A tiny radio receiver, 5 x 11 x 20 mm and under 2 g, needs a home below the left edge of a drone's deck. It stands upright, with the 11 mm side running fore and aft and its aerial facing outboard. Three thin wires leave its lower end, in the rear half.

Measure from the midpoint between two 2.2 mm holes in the deck, at its underside; they lie 3 mm ahead of and behind it. The receiver's lower end should be 23 mm down. A circuit board's edge is 3.5 mm inboard, and a post's surface 7 mm to the rear. Propeller blades sweep nearby, about 30 mm down, so the receiver must not slip or swing, even in a crash. It has no screw holes of its own. Ten vehicles a year.

The receiver has no holes, so it has to be strapped to something, and stopped from below. A small PETG block does both.

The block is 6 mm thick and 13 mm wide, which fits beside the circuit board and the post with 0.5 mm to spare at each. It reaches 25 mm down from the deck. The receiver lies against its outboard face, with the aerial outward, and rests on a ledge 2 mm thick. The ledge covers only the front half of the width, so the wires drop out freely behind it.

A slot of 1.6 x 3.2 mm runs through the block fore and aft, 18 mm below the deck. A 2.5 mm cable tie passes through it and round the receiver, and holds it to the face while the ledge keeps it from slipping down. On a plain rear face the tie would foul the post by 0.4 mm: it is 1 mm thick, and where it leaves the slot at the rear and turns outboard, only about 0.6 mm is free. So the rear face has a groove 1 mm deep and 3.2 mm high, from the slot to the outboard face, in which the tie lies flush.

Two 3 mm holes in the top, 4 mm deep, take heat-set M2 inserts. Two screws stop the block from swinging, where one would not. It prints standing on the ledge's flat underside; the slot is narrow enough to bridge, and the groove's roof overhangs by only 1 mm.

The part in CadQuery (millimetres):

```python
"""Receiver holder. Hangs under the deck. The origin is the middle of the block's underside, 25 mm below the brief's datum; y points forward and z up. The receiver lies on its -x face, and stands on a ledge that leaves room for its wires."""

import cadquery as cq

INSERT_D, INSERT_L = 3, 3  # M2 heat-set insert
FRAME_TOP = -10
UPPER_POST_L = 48
DECK_UNDER = FRAME_TOP + UPPER_POST_L
RECEIVER = (5, 11, 20)
RECEIVER_Z = 25
SEAT, SEAT_LEDGE, SEAT_SCREWS, TIE_SLOT = (6, 13), 2, 6, (1.6, 3.2)  # the receiver's holder, in line with the posts
RECEIVER_TIE_Z = RECEIVER_Z - 5
TIE_T = 1  # the cable tie's thickness
UP = (True, True, False)

thick, wide = SEAT
low = RECEIVER_Z - RECEIVER[2] / 2 - SEAT_LEDGE

ledge = (
    cq.Workplane("XY")
    .box(RECEIVER[0], wide / 2, SEAT_LEDGE, centered=UP)
    .translate((-(thick + RECEIVER[0]) / 2, wide / 4, 0))
)
slot = (
    cq.Workplane("XY")
    .box(TIE_SLOT[0], wide, TIE_SLOT[1])
    .translate((0, 0, RECEIVER_TIE_Z - low))
)
# groove from the slot to the outboard face: the tie lies flush, clear of the post
groove = (
    cq.Workplane("XY")
    .box(thick / 2, TIE_T, TIE_SLOT[1])
    .translate((-thick / 4, (TIE_T - wide) / 2, RECEIVER_TIE_Z - low))
)

holder = (
    cq.Workplane("XY")
    .box(thick, wide, DECK_UNDER - low, centered=UP)
    .union(ledge)
    .cut(slot)
    .cut(groove)
    .faces(">Z")
    .workplane(origin=(0, 0, DECK_UNDER - low))
    .pushPoints([(0, SEAT_SCREWS / 2), (0, -SEAT_SCREWS / 2)])
    .hole(INSERT_D, INSERT_L + 1)
)

result = holder
```
